- Lid on the rear plate of a robot's base. It carries the circuit board with the cell that backs up the encoders, so that board and cell come out together.
- Datum: the middle of the opening.
- The opening is 64 mm wide and 94 mm high, in a 5 mm steel plate.
- M4 threads in that plate: 30 mm to either side, 53 mm up and down.
- A flat rubber gasket, 1.5 mm thick, lies between and should be squeezed to about 1.2 mm.
- The board is 60 mm wide and 90 mm high. It hangs inside on four bought standoffs with M3 studs 4 mm long, 25 mm to either side and 40 mm up and down.
- Dust and spatter outside; opened every year or two.
- 300 a year.

The studs set the thickness. At 4 mm the plate gives each M3 stud its full 4 mm of thread, eight turns, and the stud ends flush with the outside. No nut or welded boss is needed. S235 steel holds such short threads better than soft aluminium would.

On solid rubber, 4 mm does not stay flat over the 106 mm between the upper and lower screws. Squeezed by a fifth, such a gasket pushes with at least 1 N/mm², or 8 N on each millimetre of both sides. That load in full would bow the lid by about 0.3 mm, but the push eases as the lid gives way, and the two balance at a bow of about 0.17 mm. Halfway up the sides the gasket is then squeezed only to about 1.4 mm, not 1.2 mm. So the gasket must be of soft closed-cell rubber, which pushes with 0.1 N/mm² at most and bows the lid by only 0.03 mm. It takes less than 90 N from each M4 screw, and would be crushed if they were tightened hard. So they are turned just under half a turn past first touch, which is 0.3 mm, and thread-locking compound holds them there.

The outline is 80 × 118 mm with 5 mm corners. It laps the opening by 8 mm at the sides. At top and bottom it laps by 12 mm, because the screws sit there.

The blank is laser cut with four 4.5 mm screw holes. The four M3 holes are then tapped right through. Tumbling takes the burr off before painting, since this lid is handled with bare fingers. The M3 threads are plugged while it is painted, as paint in them would keep the studs out.

CAD program (CadQuery, mm):

```python
"""Battery lid, drawn lying flat: y is up on the robot and z points outward.

The inner face is on z = 0, and the middle of the opening is at x = y = 0.
"""

import cadquery as cq

CLEAR = {3: 3.4, 4: 4.5, 5: 5.5, 6: 6.6, 8: 9, 10: 11, 12: 13.5}

HATCH_PLAN = (80, 118, 5)  # width, height, corner radius
HATCH_LID = 4
BOARD_HOLES = [(u, v) for u in (-25, 25) for v in (-40, 40)]
HATCH_SCREWS = [(u, v) for u in (-30, 30) for v in (-53, 53)]
HATCH_SCREW_SIZE = 4
STANDOFF_STUD_SIZE = 3

width, height, radius = HATCH_PLAN

result = (
    cq.Workplane("XY")
    .rect(width, height)
    .extrude(HATCH_LID)
    .edges("|Z")
    .fillet(radius)
    # clearance holes for the hatch screws
    .faces(">Z")
    .workplane(origin=(0, 0, HATCH_LID))
    .pushPoints(HATCH_SCREWS)
    .hole(CLEAR[HATCH_SCREW_SIZE])
    # holes tapped right through for the standoff studs
    .faces(">Z")
    .workplane(origin=(0, 0, HATCH_LID))
    .pushPoints(BOARD_HOLES)
    .hole(STANDOFF_STUD_SIZE)
)
```
